- The axle of a small bearing that stands opposite a servo horn in a walking robot. One piece must serve all fourteen places.
- Datum: the mounting face, z outward.
- Bearing: bore 6 mm, inner ring from z 4.6 to 7.6, its shoulder 7.8 mm across.
- Ten places: a collar with a 6 mm bore stands under the ring, from z -1 to 4.6, in a recess 1.5 mm deep.
- Four places: no collar, but a 6 mm recess 1 mm deep in a metal bridge.
- Every place has an M3 thread on the axis, below its recess.
- Load: 80 N across the axle, at the hip, with the robot standing on one leg.
- It comes off whenever a limb is changed.
- 84 a year.

Both kinds of place offer a 6 mm bore that starts 1 mm below the face, so one shank can serve them all: 5.99 mm, ending at z -1. On the bridge it stands on the floor of the recess. In a collar it stops 0.5 mm above the recess's floor, so the screw's pull goes through the ring and clamps it on the collar.

The head is 7.8 mm across, as wide as the ring's shoulder, and so can't rub on the outer ring. It is 1.4 mm thick. A countersunk M3 sits flush in it and centres itself, and nothing stands above z 9.

With 80 N at the middle of the bearing, 6.1 mm from the mounting face, even the bare hollow shank would see 80 x 6.1 / 19.4 = 25 MPa. Aluminium is enough. The piece is turned from bar, with shank, shoulder and bore in one chucking, so that the bearing runs true to the screw.

CAD program (build123d, mm):

```python
"""Idler cap."""

from functools import cache
from build123d import *

M3_CLEAR = 3.2
SUNK_HEAD = {2: 4.48, 2.5: 5.6, 3: 6.72}    # ISO 10642
LEAD_IN = 0.3
LINK = 2.5
HORN_STAND = 4.5
BEARING_BORE = 6
BEARING_RACE = 7.8
BEARING_FLANGE_THICK = 0.6
IDLER_FACE = HORN_STAND + LINK              # outer face of the link
IDLER_RECESS = 1
IDLER_HEAD = 1.4
IDLER_SHANK = BEARING_BORE - 0.01
IDLER_TOP = IDLER_FACE + BEARING_FLANGE_THICK + IDLER_HEAD


def rounded(*corners):
    """A face through corners (x, y) or (x, y, radius)."""
    with BuildSketch() as sketch:
        Polygon(*(c[:2] for c in corners), align=None)
        for x, y, radius in (c for c in corners if len(c) == 3):
            fillet(sketch.vertices().sort_by_distance((x, y, 0))[0], radius)
    face = sketch.face()
    return face if face.normal_at().Z > 0 else -face


def turned(*profile):
    """Adds a solid of revolution about z, from its (radius, z) profile, to the open part."""
    revolve(Plane.XZ * rounded(*profile), Axis.Z)


@cache
def make_idler_cap():
    """The axle of an idler bearing, piloted in its collar or in the bridge."""
    shank, under = IDLER_SHANK / 2, IDLER_TOP - IDLER_HEAD
    bore, mouth = M3_CLEAR / 2, SUNK_HEAD[3] / 2
    with BuildPart() as cap:
        turned((bore, -IDLER_RECESS), (shank - LEAD_IN, -IDLER_RECESS), (shank, LEAD_IN - IDLER_RECESS), (shank, under), (BEARING_RACE / 2, under),
               (BEARING_RACE / 2, IDLER_TOP), (mouth, IDLER_TOP), (bore, IDLER_TOP - mouth + bore))
    return cap.part


result = make_idler_cap()
```
